One fixed shaft has to carry both sides of a tracker's tilting bracket. Take the front load face as zero. The driven front ring runs on two 32010 bearings, 50 mm bore, cone back faces at 12 and 83 mm. A disc and 1 mm of shims close the front at 16 mm, with four M8 screws on 26 mm. The housing has an 80 mm bore and a seat at 96 mm, with six M10 tapped holes on 100 mm. Behind it, the idle rear flange has its face at 148 mm. It holds a ball bearing, 50 x 80 x 16, nominally from 120 to 136 mm, and a 58 mm lip seal from 111 to 119 mm. The bearing must float 0.5 mm each way; a disc with a 3 mm spigot retains it, also with four M8 screws on 26 mm. A storm puts 99 kN across the shaft at 50 mm, or bends it through the front ring with 5,800 N m. We build 1,000 a year.

At the shoulder behind the second cone, the 99 kN bends the 50 mm shaft by 99 × 33 = 3,270 N m, less than the storm's direct 5,800 N m. The larger moment makes 5,800,000 / 12,270 = 473 MPa, too much for plain C45, so it is 42CrMo4, quenched and tempered, which yields at 550 MPa or more in a 120 mm slug.

It is turned from a slug, with the plate between shaft and stub. The plate is 120 mm across and 11 mm thick, has an 80 mm pilot, and is spot-faced for six M10 screws. No drive torque passes through the spindle, so it needs no dowels.

Behind the plate comes a 58 mm land for the seal, then a 50 mm stub from 119.5 to 133.5 mm. With the disc's spigot seated on its end, 17 mm is left for the 16 mm bearing, which gives the float. The stub is ground 0.02 mm under size so that the bearing slides. All three bearing seats are ground true to one another, to keep front and rear in line. That is done between centres, so both ends have a 60-degree centre, 4 mm deep. With one in the front end alone, the stub would be ground in a second clamping, and the error of that clamping would put the rear bearing out of line.

The part in FreeCAD (millimetres):

```python
"""Elevation spindle. Its plate is screwed to the back of the housing, and its stub carries the rear flange."""

import math

import FreeCAD as App
import Part
from FreeCAD import Vector

FLANGE_FACES = (-45, -50)  # load faces of the drive's other stage and of this one, each from the plane of the worm that turns its ring; PAD_TOP counts from the other stage's worm, REAR_FACE from this one's
AZIMUTH_HEIGHT = -FLANGE_FACES[0]
PRESS, LIGHT_PRESS = 0.02, 0.01  # m5 under the cones that sit at a shoulder, k5 under those that the discs draw up
SLIDE = 0.02  # g6 under the rear bearing
LEAD_IN, SEAT_FILLET = 0.5, 0.8
PITCH = {2.5: 0.45, 3: 0.5, 4: 0.7, 5: 0.8, 6: 1, 8: 1.25, 10: 1.5}
CLEARANCE = {2.5: 2.7, 3: 3.4, 4: 4.5, 5: 5.5, 6: 6.6, 8: 9, 10: 11}
DRILL_POINT = 140
MAIN_BEARING = (50, 80, 20, 20, 15.5, 22, 14)  # 32010, 88 kN static
SPINDLE_D, MAIN_CUP_D, MAIN_WIDTH = MAIN_BEARING[:3]
REAR_SEAL = (58, 72, 8)
PAD_TOP = 62
BOLT_CIRCLE = 100
BOLTS = 6
BOLT_START = 30
FRONT_CONE, REAR_CONE = 12, 83  # back to back on either side of the teeth, their load centres 67 mm apart
SHOULDER_BACK = REAR_CONE - MAIN_WIDTH
DISC_SCREW_CIRCLE = 26
DISC_TURN = 15
DISC_SUNK = 1
DISC_THICK = 14
SHIM = (40, 50, 1)  # DIN 988, a pack of 0.2 to 1.8 mm in steps of 0.025
SPINDLE_FRONT, SPINDLE_THREAD, CENTRE_HOLE = DISC_SUNK + DISC_THICK + SHIM[2], 17, 4
SPINDLE_PLATE_D, SPINDLE_PLATE, SPINDLE_PILOT, ABUTMENT_D = 120, 11, 8, 62
SPINDLE_BACK = PAD_TOP + AZIMUTH_HEIGHT
SPINDLE_SEAT = SPINDLE_BACK - SPINDLE_PLATE
SPINDLE_SPOT = (17.5, 2)
REAR_FACE = 98
REAR_BEARING = (50, 80, 16)
REAR_SHOULDER = FRONT_CONE + REAR_BEARING[2]
REAR_FLOAT = 0.5  # the rear disc seats on the stub, and the bearing slides so far each way to suit the load's bracket
FLANGE_SPAN = REAR_FACE - FLANGE_FACES[1]
STUB_SHOULDER, STUB_END = FLANGE_SPAN - REAR_SHOULDER - REAR_FLOAT, FLANGE_SPAN - DISC_SUNK - DISC_THICK + REAR_FLOAT


def polar(radius, angle):
    return radius * math.cos(math.radians(angle)), radius * math.sin(math.radians(angle))


def circle_of(diameter, count, start=0):
    return [polar(diameter / 2, start + 360 * k / count) for k in range(count)]


def on_face(tool, z, points, down=False):
    """Copies of a tool at points on the face at z."""
    turn = App.Rotation(Vector(1, 0, 0), 180 if down else 0)
    return [tool.transformed(App.Placement(Vector(x, y, z), turn).toMatrix()) for x, y in points]


def section(*corners):
    """An outline in XZ through corners; a third value is a chamfer or, if negative, a radius, at a square corner."""
    points = [Vector(corner[0], 0, corner[1]) for corner in corners]
    ends, bends = [], []
    for k, corner in enumerate(corners):
        point = points[k]
        if len(corner) == 2:
            ends.append((point, point))
            bends.append(None)
            continue
        size = corner[2]
        back = (points[k - 1] - point).normalize() * abs(size)
        ahead = (points[(k + 1) % len(points)] - point).normalize() * abs(size)
        start, end = point + back, point + ahead
        ends.append((start, end))
        if size > 0:
            bends.append(Part.LineSegment(start, end).toShape())
        else:
            middle = point + (back + ahead) * (1 - math.sqrt(0.5))
            bends.append(Part.Arc(start, middle, end).toShape())
    edges = []
    for k, bend in enumerate(bends):
        edges.append(Part.LineSegment(ends[k - 1][1], ends[k][0]).toShape())
        if bend is not None:
            edges.append(bend)
    return Part.Face(Part.Wire(edges))


def turned(face):
    return face.revolve(Vector(0, 0, 0), Vector(0, 0, 1), 360)


def tap_drill(d):
    return round(d - PITCH[d] + 0.01, 1)


def drill_depth(d, thread):
    return thread + 2.5 * PITCH[d]


def point_of(d):
    return d / 2 / math.tan(math.radians(DRILL_POINT / 2))


def tapped(d, thread):
    """A blind tapped hole with its chamfer and the drill's point, down from the origin."""
    drill, depth = tap_drill(d), drill_depth(d, thread)
    return turned(section((0, -depth - point_of(drill)), (drill / 2, -depth), (drill / 2, -thread), (d / 2, -thread),
                          (d / 2, -LEAD_IN), (d / 2 + LEAD_IN, 0), (0, 0)))


def counterbored(d, spot_d, spot_depth, depth):
    """A counterbored hole, down from the origin."""
    hole = Part.makeCylinder(d / 2, depth, Vector(0, 0, -depth))
    spot = Part.makeCylinder(spot_d / 2, spot_depth, Vector(0, 0, -spot_depth))
    return hole.fuse(spot).removeSplitter()


BOLT_HOLES = circle_of(BOLT_CIRCLE, BOLTS, BOLT_START)
SPINDLE_HOLES = circle_of(DISC_SCREW_CIRCLE, 4, DISC_TURN)


def spindle_section(stock, *back):
    """The seats of both cones, the pilot and the plate. With a stock of 0 the seats are drawn as ground; more is left on their radius for grinding."""
    front, rear, pilot = (SPINDLE_D + LIGHT_PRESS) / 2 + stock, (SPINDLE_D + PRESS) / 2 + stock, SPINDLE_SEAT - SPINDLE_PILOT
    centre = [(0, SPINDLE_FRONT + CENTRE_HOLE), (CENTRE_HOLE * math.tan(math.radians(30)), SPINDLE_FRONT)]
    return section(*centre, (front, SPINDLE_FRONT, LEAD_IN + stock), (front, SHOULDER_BACK - 2), (rear, SHOULDER_BACK), (rear, REAR_CONE, -SEAT_FILLET), (ABUTMENT_D / 2, REAR_CONE, LEAD_IN),
                   (ABUTMENT_D / 2, pilot, -2), (MAIN_CUP_D / 2, pilot, LEAD_IN), (MAIN_CUP_D / 2, SPINDLE_SEAT, -0.5), (SPINDLE_PLATE_D / 2, SPINDLE_SEAT, LEAD_IN),
                   (SPINDLE_PLATE_D / 2, SPINDLE_BACK, LEAD_IN), *back)


def elevation_spindle_section(stock=0):
    land, seat = REAR_SEAL[0] / 2, (REAR_BEARING[0] - SLIDE) / 2 + stock
    centre = [(CENTRE_HOLE * math.tan(math.radians(30)), STUB_END), (0, STUB_END - CENTRE_HOLE)]  # like the front one, to grind all seats between centres
    return spindle_section(stock, (land, SPINDLE_BACK, -1), (land, STUB_SHOULDER, 1), (seat, STUB_SHOULDER, -SEAT_FILLET), (seat, STUB_END, LEAD_IN + stock), *centre)


spindle = turned(elevation_spindle_section())
disc_thread = tapped(8, SPINDLE_THREAD)
spindle = spindle.cut(on_face(disc_thread, SPINDLE_FRONT, SPINDLE_HOLES, down=True))
spindle = spindle.cut(on_face(disc_thread, STUB_END, SPINDLE_HOLES))
bolt_hole = counterbored(CLEARANCE[10], SPINDLE_SPOT[0], SPINDLE_SPOT[1], SPINDLE_PLATE)
spindle = spindle.cut(on_face(bolt_hole, SPINDLE_BACK, BOLT_HOLES))

result = spindle
Part.show(result)
```
